A turn button holds down the forward edge of the boat's hatch. Its threaded barrel, M12 and 36 mm long under the deck's outer face, passes a 3 mm plastic deck that is too soft to clamp alone. This piece fills the space below.

Datum: the barrel's axis at the deck's outer face, which rises 3° forward. A bulkhead stands 19 mm ahead. The hatchway's wall is 58 behind. From 16 to 46 behind, the deck slopes down by 17 mm to form a gutter. The barrel's nut is 6 mm high.

The hatch pulls up on the button about 30 mm behind the axis: 50 N from the seal, and 200 N when somebody pries at it. Two per boat, 200 a year, in damp air.

Prying gives 200 N × 30 mm = 6 N m, which would rock the barrel in a 3 mm skin. So the pad is a short beam and not a washer: it runs from 51 mm behind the axis up to the bulkhead, with 0.55 mm left there for adhesive, and is 44 mm wide.

Its top follows the deck's underside, down the slope and under the gutter. That shape would be slow to mill and costs nothing extra in sintered nylon, and PA12 stands the damp.

The underside is flat and parallel to the deck, 28 mm below its outer face. The nut then sits square and ends at 34, within the barrel's 36. That leaves 25 mm of nylon round the barrel and about 8 under the gutter. The hole is 12.4 mm, a free fit on M12.

CAD program (build123d, mm):

```python
"""Latch pad, drawn on the boat's centre line and fitted 191 to either side of it: x forward from the transom, z up from the underside of the keel plate. The barrel's axis meets the deck's outer face at x 816, y 0, z 344.3."""

import math
from bisect import bisect
from functools import cache
from build123d import *

SIDES = (1, -1)
BOND = 0.55


def tan(degrees):
    return math.tan(math.radians(degrees))


def steps(a, b, n):
    return [a + (b - a) * k / n for k in range(n + 1)]


def blend(rows, t):
    """The values at t on smooth curves through rows (t, value, ...), which never overshoot them."""
    k = min(max(bisect([r[0] for r in rows], t) - 1, 0), len(rows) - 2)
    a, b = rows[k], rows[k + 1]
    h, out = b[0] - a[0], []
    u = (t - a[0]) / h

    def slope(j, i):
        runs = [(rows[n + 1][0] - rows[n][0], rows[n + 1][i] - rows[n][i]) for n in (max(j - 1, 0), min(j, len(rows) - 2))]
        (h0, p), (h1, q) = [(run, rise / run) for run, rise in runs]
        return 3 * (h0 + h1) / ((2 * h1 + h0) / p + (h1 + 2 * h0) / q) if p * q > 0 else 0

    for i in range(1, len(a)):
        out.append((1 + 2 * u) * (1 - u) ** 2 * a[i] + u * (1 - u) ** 2 * h * slope(k, i) + u * u * (3 - 2 * u) * b[i] + u * u * (u - 1) * h * slope(k + 1, i))
    return out


WALL = 3
EDGE_R = 8.5
DRAFT = 3
GUNWALE = [(-40, -40, 318), (400, 400, 318), (800, 800, 318), (920, 920, 315), (1000, 1000, 308), (1090, 1090, 294), (1184, 1182, 274), (1278, 1272, 248), (1367, 1355, 215),
           (1450, 1430, 179), (1476, 1452, 165), (1502, 1466, 143), (1560, 1492, 91), (1630, 1523, 29), (1655, 1531, 5), (1665, 1531, -5), (1690, 1523, -29)]
STEM = 1655  # the station of the stem
DECK_Z, DECK_RISE, DECK_FLAT_TO = 301.5, 3, 840
DECK = [(-40, -40, 312, 280.8, -40, 262), (247, 247, 311, 294, 247, 264), (470, 470, 310, 309.6, 470, 265), (640, 640, 305, 321.5, 640, 265), (800, 800, 295, 332.7, 800, 264),
        (900, 900, 287, 339.5, 900, 257), (1000, 1000, 276, 343.5, 1000, 246), (1090, 1090, 263, 342.5, 1088, 234), (1184, 1178, 245, 337, 1170, 218), (1278, 1262, 221, 325, 1250, 193),
        (1367, 1337, 189, 308.5, 1324, 159), (1450, 1392, 146, 294, 1378, 120), (1502, 1422, 114, 283.5, 1408, 92), (1560, 1452, 73, 270, 1434, 58), (1630, 1477, 22, 255.5, 1456, 18),
        (1655, 1481, 4, 253, 1460, 4), (1665, 1481, -4, 253, 1460, -4)]
FOREDECK = [(800, 343.4), (840, 345.5), (900, 347.3), (1000, 348), (1088, 346.5), (1170, 341.5), (1250, 330.5), (1324, 314), (1378, 300), (1408, 291), (1434, 280.5), (1460, 268)]
HOLLOW = [(-40, -40, 154, -40, 140, -40), (200, 200, 134, 200, 120, 200), (800, 800, 134, 800, 100, 800), (900, 900, 150, 900, 100, 900), (1010, 1010, 200, 1010, 140, 1010),
          (1090, 1086, 210, 1082, 150, 1082), (1184, 1165, 198, 1155, 145, 1150), (1278, 1243, 175, 1228, 130, 1215), (1367, 1315, 143, 1295, 108, 1275),
          (1450, 1367, 107, 1346, 84, 1320), (1502, 1396, 81, 1374, 64, 1345), (1560, 1420, 51, 1395, 41, 1365), (1630, 1440, 16, 1410, 13, 1382),
          (1655, 1444, 4, 1413, 4, 1388), (1665, 1444, -4, 1413, -4, 1390)]
TRAY_FROM, TRAY_Z = (895, 1010), 289
RAMP_Z, RAMP_RISE, RAMP_BLEND = 228.5, 24, 12
HATCH_X = (248.5, 789.5)
SEAT, KNUCKLE_SEAT = 17, 5  # the hatch's seat is a gutter, which drains outboard under the hatch's edge
SEAT_OUT, SEAT_RAMP, KNUCKLE_RAMP = 10, 30, 15  # it runs out in a slope
SEAT_X = [end + s * (run - SEAT_OUT) for end, s in zip(HATCH_X, SIDES) for run in (0, KNUCKLE_RAMP, SEAT_RAMP)[::s]]
HATCHWAY = (283, 755, 238, 16)
LAP_TOP = 214
DISH = [(20, 257, 20, 284), (55, 257, 57, 284), (95, 248, 108, 277), (135, 214, 160, 236), (160, 172, 191, 185), (174, 110, 208, 115), (178, 0, 212, 0)]
DISH_X, DISH_RISE = 36, 10


def deck_z(x):
    return DECK_Z + x * tan(DECK_RISE) if x <= DECK_FLAT_TO else blend(FOREDECK, x)[0]


def eased(t, start, end):
    """Rises smoothly from 0 at start to 1 at end."""
    u = min(max((t - start) / (end - start), 0), 1)
    return u * u * (3 - 2 * u)


def hollow_z(t, x):
    """The height of the deck between the rims of its hollows."""
    if t < RAMP_TOP + RAMP_BLEND:
        run = RAMP_TOP - x if x < RAMP_TOP - RAMP_BLEND else (RAMP_TOP + RAMP_BLEND - x) ** 2 / (4 * RAMP_BLEND)
        return deck_z(x) - run * (tan(RAMP_RISE) - tan(DECK_RISE))
    return deck_z(x) + (TRAY_Z - deck_z(x)) * eased(t, *TRAY_FROM)


def lap_out(z):
    return (LAP_TOP - z) * tan(DRAFT)


def on_deck(x, y, up=0):
    return Location((x, y, deck_z(x)), (0, -DECK_RISE, 0)) * Pos(0, 0, up)


def gunwale(t, out, z):
    (x0, y0), (x, y), (x1, y1) = (blend(GUNWALE, t + d) for d in (-15, 0, 15))
    return Vector(x, y, z) + Vector(y0 - y1, x1 - x0).normalized() * out


def bevel(t, share):
    """A point of the deck's bevel at station t: share 0 is the knuckle and 1 the inner edge."""
    d = blend(DECK, t)
    return Vector(d[0:3]) * (1 - share) + Vector(d[3], d[4], deck_z(d[3])) * share


def seat_drop(t, depth, ramp):
    return Vector(0, 0, depth * (eased(t, SEAT_X[0], SEAT_X[0] + ramp) - eased(t, SEAT_X[-1] - ramp, SEAT_X[-1])))


def gutter(t, share):
    """The same point of the bevel, sunk where the hatch lies over it."""
    return bevel(t, share) - seat_drop(t, KNUCKLE_SEAT, KNUCKLE_RAMP) * (1 - share) - seat_drop(t, SEAT, SEAT_RAMP) * share


def tray_wall(t, share):
    """A point of the tray's side wall at station t: share 0 is the rim and 1 the edge of the floor."""
    rim_x, rim_y, x, y, _ = blend(HOLLOW, t)
    return Vector(rim_x, rim_y, deck_z(rim_x)) * (1 - share) + Vector(x, y, hollow_z(t, x)) * share


RAMP_TOP = (DECK_Z - RAMP_Z) / (tan(RAMP_RISE) - tan(DECK_RISE))
DISH_Z = deck_z(DISH_X)
LATCH_X = 816
LATCH_PAD_X, LATCH_PAD_W, LATCH_GRIP = HATCHWAY[1] + 10, 44, 28  # a beam under the deck from the hatchway's wall to the bulkhead
BULKHEAD_X = (203, 835)


def block(x0, x1, y0, y1, z0, z1, mode=Mode.ADD):
    with Locations(((x0 + x1) / 2, (y0 + y1) / 2, (z0 + z1) / 2)):
        Box(abs(x1 - x0), abs(y1 - y0), abs(z1 - z0), mode=mode)


def post(places, d, z0, z1, mode=Mode.ADD):
    """A cylinder from z0 to z1 along the axis of each place."""
    with Locations(*places):
        with Locations((0, 0, (z0 + z1) / 2)):
            Cylinder(d / 2, abs(z1 - z0), mode=mode)


def bore(places, d, z0, z1):
    post(places, d, z0, z1, Mode.SUBTRACT)


def section(chines, t, radii, inset, upright=False):
    """The line across the chines at station t, its corners rounded, lying inset under the skin."""
    points = chines(t)
    along = [(q - p).normalized() for p, q in zip(chines(t - 0.2), chines(t + 0.2))]

    def sunk(i, p, shift):
        if abs(points[i].Y) < 2:
            shift = Vector(shift.X, 0, shift.Z).normalized()
        return p + shift * inset - (along[i] * (shift.X * inset / along[i].X) if upright else Vector())

    normal = lambda i, a, b: along[i].cross(points[b] - points[a]).normalized()
    last, edges = sunk(0, points[0], normal(0, 0, 1)), []
    for i, radius in enumerate(radii, 1):
        before, after = normal(i, i - 1, i), normal(i, i, i + 1)
        turn = math.radians(before.get_angle(after))
        reach = math.hypot(radius * math.tan(turn / 2), radius / 4)
        ways = [(points[j] - points[i]).normalized() for j in (i - 1, i + 1)]
        a, b = [sunk(i, points[i] + way * (reach / way.cross(along[i]).length), n) for way, n in zip(ways, (before, after))]
        corner = sunk(i, points[i], (before + after) / (1 + before.dot(after)))
        pull = 2 / 3 * (1 - math.tan(turn / 4) ** 2)
        edges += [Edge.make_line(last, a), Edge.make_bezier(a, a + (corner - a) * pull, b + (corner - b) * pull, b)]
        last = b
    return Wire([*edges, Edge.make_line(last, sunk(-1, points[-1], normal(-1, -2, -1)))])


def mirrored(shape):
    return shape.mirror(Plane.XZ)


def closed(line):
    """The whole outline of a section from its port half."""
    return Wire([*line.edges(), *(Edge.make_line(p, (p.X, -p.Y, p.Z)) for p in (line @ 0, line @ 1)), *mirrored(line).edges()])


def wrapped(runs):
    """The solid under a skin that runs along the port side to the bow through runs of sections, and back to starboard."""
    port = Shell([f for run in runs for f in Shell.make_loft(run, ruled=len(run) == 2).faces()])
    stern, edges = runs[0][0], [g for f in port.faces() for g in f.edges()]
    rims = [e for e in port.edges() if sum(e.is_same(g) for g in edges) == 1 and e.center().X > (stern @ 0).X + 1]
    return Solid(Shell([*port.faces(), *mirrored(port).faces(), *(Face.make_surface_from_curves(e, mirrored(e)) for e in rims), Face(closed(stern))])).fix()


def deck_chines(t):
    centre = blend(HOLLOW, t)[-1]
    top = [tray_wall(t, 0), tray_wall(t, 1), Vector(centre, 1.5, hollow_z(t, centre))]
    return [gunwale(t, lap_out(165), 165), gunwale(t, 0, LAP_TOP), gutter(t, 0), gutter(t, 1), *(p - seat_drop(t, SEAT, SEAT_RAMP) for p in top)]


def dish(inset):
    wires = []
    for k, z in ((0, DISH_Z - inset), (2, DISH_Z + DISH_RISE - inset)):
        port = [(*row[k:k + 2], z) for row in DISH]
        line = [*port, *((x, -y, z) for x, y, _ in port[-2::-1])]
        wires.append(Wire([Edge.make_spline(line, parameters=list(range(len(line)))), Edge.make_line(line[-1], line[0])]))
    return Solid.make_loft(wires, ruled=True)


@cache
def deck_skin(inset):
    stations = [-30, RAMP_TOP - RAMP_BLEND, RAMP_TOP + RAMP_BLEND, *SEAT_X, DECK_FLAT_TO - 1, *TRAY_FROM, 1380, STEM]
    return wrapped([[section(deck_chines, t, [12, EDGE_R, 14, 10, 12], inset, t < DECK_FLAT_TO) for t in steps(t0, t1, count)]
                    for t0, t1, count in zip(stations, stations[1:], (12, 4, 1, 6, 6, 6, 6, 6, 2, 4, 7, 16, 22))]).cut(dish(inset)).solid()


latch = on_deck(LATCH_X, 0)
with BuildPart() as pad:
    block(LATCH_PAD_X, BULKHEAD_X[1] - BOND, -LATCH_PAD_W / 2, LATCH_PAD_W / 2, 300, 360)
    split(bisect_by=Plane(latch * Pos(0, 0, -LATCH_GRIP)))
    add(deck_skin(WALL), mode=Mode.INTERSECT)
    bore([latch], 12.4, -LATCH_GRIP, 0)

result = pad.part
```
